- Each slot of a motor's stator holds the sides of two coils from different phases. This part shuts the slot's mouth after winding and keeps the two coils apart.
- Radii are from the motor's axis, along the middle of the slot.
- The slot is lined with film 0.35 thick. Inside the film it runs from radius 28.35 to 38.65, and is 7.2 wide at the inner end.
- The film has a gap 2.6 wide at the mouth, toward the rotor.
- The coils start at radius 29.3, end at 38.4 and leave 1.9 between them.
- The film is 60 long and stands 3 out of the iron at each end.
- Fed by a 600 V link; the winding reaches about 140 °C and is impregnated with resin afterwards.
- It goes in from one end. 360,000 a year.

Two jobs in one slot make a T. The head covers the mouth, and the rib stands between the coils.

The section is the same all along, so the part is cut from drawn PET strip, with no tool for each length. PET insulates well and slides easily on the film. Its ageing at 140 °C has to be proved by test.

The head is 6.2 wide and overlaps the film by 1.8 on each side of the 2.6 gap. It is 0.5 thick and ends at radius 28.85, so it clears the coils by 0.45. The rib is also 0.5 thick, which leaves 0.7 on each side in the 1.9 passage, and it ends at radius 38.45, just past the coils. The T is thus 10.1 high in a space of 10.3. A rib that reached the film at the slot's floor would leave no play, and the T would jam on the way in as soon as strip or film is a little thick. At 60 long, the wedge covers the film's ends too, so the phases stay parted where they leave the iron.

The part in build123d (millimetres):

```python
"""Slot wedge. It shuts the liner's gap, and its rib parts the two phases in the slot."""

from build123d import *

ACTIVE_L = 54
SLOT_TOP = 28
SLOT_FLOOR = 39
LINER_T = 0.35
LINER_CUFF = 3
WEDGE_W, WEDGE_T = 6.2, 0.5  # with cuffs and wedges, every way from winding to iron is over 3 long
WEDGE_PLAY = 0.2  # between the rib and the film at the slot's floor, so that the wedge slides in

with BuildPart() as wedge:
    with BuildSketch():
        with Locations((SLOT_TOP + LINER_T, 0)):
            Rectangle(WEDGE_T, WEDGE_W, align=(Align.MIN, Align.CENTER))
            Rectangle(SLOT_FLOOR - SLOT_TOP - 2 * LINER_T - WEDGE_PLAY, WEDGE_T, align=(Align.MIN, Align.CENTER))
    extrude(amount=ACTIVE_L + 2 * LINER_CUFF)

result = wedge.part
```
